A steel cable tube brings a robot joint's output angle to the rear, where an encoder reads it. Design what joins tube, code ring and bearing.

Count from the tube's rear end, z = 0, plus to the rear. The tube is Ø19.99 with a Ø17 bore, and plugs must pass through that whole bore. The magnetic code ring has a Ø22 bore and lies at z = -4.5 to -2.5. A fixed reader begins at radius 13.5, z = -1.8 to 1.2. The bearing, 20×27×4, is held outside at z = 1.7 to 5.7. A spinning motor shaft ends at z = -5.3. A plastic bush, Ø18 and 3 long, is to line the mouth at z = 5.7.

The hub turns one turn each way with the tube and bears next to no load, but it must run true and come off for repairs. 1,500 pieces a year.

Running true matters more than strength, so one small turned part carries all three seats. Aluminium doesn't disturb the magnetic ring. The walls go down to 1 mm, and to 0.4 mm between the small thread and the collar's front face, hence 7075-T6.

The hub slips over the tube with a Ø20 bore and stops on its end by an inner shoulder, which fixes its height without measuring. An M2 set screw through the 3 mm collar holds it, and lets it go again at a repair. That collar is Ø26 and passes the reader with 0.5 mm to spare; the screw's end lies flush in it.

In front of the collar a Ø21.98 seat takes the code ring, with 0.01 mm all round for adhesive. It ends 0.8 mm short of the spinning shaft. Behind the collar a Ø19.99 journal slides into the bearing by hand. Inside, the Ø17 bore continues the tube's, and opens to Ø18 at the mouth for the bush.

The part in OpenSCAD (millimetres):

```openscad
/* Large encoder hub. The tube's rear end, the brief's z = 0, lies at z = 47.3 here; plus is to the rear in both. */

$fn = 96;

eps = 0.4;
fit = 0.005;  // off the radius of the tube's end and of the hub's journal, which slide in by hand
retain = 0.01;  // gap for retaining compound

tube_r = 10;
tube_bore_r = 8.5;
tube_bearing = [20, 27, 4];
ring_top = 44.8;
deck = 48.5;

code_ring = 2;  // thickness of the encoders' rings
set_screw = [2, 3];  // the screw that holds each
hub_bush = [3, 0.5];  // shank, wall

tube_bearing_level = deck + 0.5;
hub_top = tube_bearing_level + tube_bearing[2];
tube_end = ring_top + 2.5;

module hub_screw() {
    translate([0, 0, ring_top + 1.4])
        rotate([0, -90, 0])
            translate([0, 0, tube_r - 1])
                cylinder(d = set_screw[0], h = set_screw[1] + 1 + eps);
}

// Stops on the cable tube's end, where a set screw holds it; it carries the output's code ring, and runs in the tube bearing.
module encoder_hub() {
    bottom = ring_top - code_ring;
    top = hub_top;
    stop = tube_end;
    seat = tube_r + 1 - retain;
    collar = tube_r + set_screw[1];
    journal = tube_bearing[0] / 2 - fit;
    mouth = tube_bore_r + hub_bush[1];
    floor_z = top - hub_bush[0] - 0.2;
    edge = 0.3;
    collar_edge = 0.2;

    difference() {
        rotate_extrude()
            polygon([
                [tube_r, bottom + edge],
                [tube_r + edge, bottom],
                [seat - edge, bottom],
                [seat, bottom + edge],
                [seat, ring_top],
                [collar, ring_top],
                [collar, deck - collar_edge],
                [collar - collar_edge, deck],
                [journal, deck],
                [journal, top - edge],
                [journal - edge, top],
                [mouth + edge, top],
                [mouth, top - edge],
                [mouth, floor_z],
                [tube_bore_r, floor_z],
                [tube_bore_r, stop],
                [tube_r, stop]
            ]);
        hub_screw();
    }
}

encoder_hub();
```
